Four stems carry a floating bumper hoop, one at each end of its two tubes. Distances run back from the tube's end.

- Tube: steel, 25 x 1.5.
- Coil spring: 18.4 inside, 22 outside, 91 long as fitted. Its rear end presses on a loose washer whose front face is at 94 and whose hole is 13.5.
- Fixed plate on the truck: from 98 to 113, with a 36 mm hole.
- Behind it, a plastic cone with a 10 mm bore, from 100 to 115, and a steel flag 4 thick with a 6.6 hole. Both go on after the stem has passed the plate.

The hoop must be able to move back 50 and then stop solidly, and to float 12 sideways. The spring pushes with 54 N at rest and 96 at the end. Outdoor rain is not expected. 600 a year.

Everything here is round and on one axis, so the stem is turned from bar. S235 welds well to the hoop's tube.

A plug of 21.8 x 15 fits the tube's 22 bore. Next comes a collar of 25 x 3, flush with the tube; its rear face seats the spring and gives it its 91 mm. A 17.5 section guides the spring from inside and ends at 44, exactly 50 ahead of the washer. It is too thick for the washer's hole, so it makes the solid stop.

From there the shank is 12 thick, which leaves 12 all round in the plate's hole for the float.

The last 15 mm are 9.95 for the cone, which seats on the shoulder at 100. An M6 thread in the end takes a screw that clamps flag and cone, so the hoop can be taken off.

The part in CadQuery (millimetres):

```python
"""Bumper stem. Its plug is welded into the rail's end. Its shoulder guides the spring, and ends the stroke."""

from math import radians, tan
import cadquery as cq

RAIL_D = 25
RAIL_WALL = 1.5
RAIL_END = 166
BUMP = 50
SOCKET_Y = 264
SOCKET_T = 15
STEM_D = 12
STEM_COLLAR = 3
SPRING_WASHER = 4
CONE_H = 15
FLAG_Y = SOCKET_Y + SOCKET_T + 2
SPRING_Y = RAIL_END + STEM_COLLAR
SPRING_L = SOCKET_Y - SPRING_WASHER - SPRING_Y
PITCH = {3: 0.5, 4: 0.7, 5: 0.8, 6: 1, 8: 1.25, 10: 1.5, 12: 1.75, 16: 2}


def drilled_hole(d, top, depth):
    """A blind hole that ends in the drill's point."""
    bottom = top - depth
    return lathe((0, top), (d, top), (d, bottom), (0, bottom - d / 2 / tan(radians(59))))


def blind_thread(d, top, depth):
    """A blind tapped hole: the thread, and three pitches more of core hole."""
    thread = cq.Workplane("XY", origin=(0, 0, top)).circle(d / 2).extrude(-depth)
    return thread.union(drilled_hole(d - PITCH[d], top, depth + 3 * PITCH[d]))


def lathe(*corners):
    """A round piece, from the (diameter, z) corners of its half section."""
    return cq.Workplane("XZ").polyline([(d / 2, z) for d, z in corners]).close().revolve(360, (0, 0, 0), (0, 1, 0))


STEM_L = FLAG_Y - RAIL_END

plug, shoulder, neck = RAIL_D - 2 * RAIL_WALL - 0.2, STEM_COLLAR + SPRING_L - BUMP, STEM_L - CONE_H
part = lathe((0, -15), (plug - 2, -15), (plug, -14), (plug, 0), (RAIL_D, 0), (RAIL_D, STEM_COLLAR), (17.5, STEM_COLLAR), (17.5, shoulder - 1), (15.5, shoulder), (STEM_D, shoulder), (STEM_D, neck), (9.95, neck),
             (9.95, STEM_L - 0.5), (9, STEM_L), (0, STEM_L))

result = part.cut(blind_thread(6, STEM_L, 14))
```
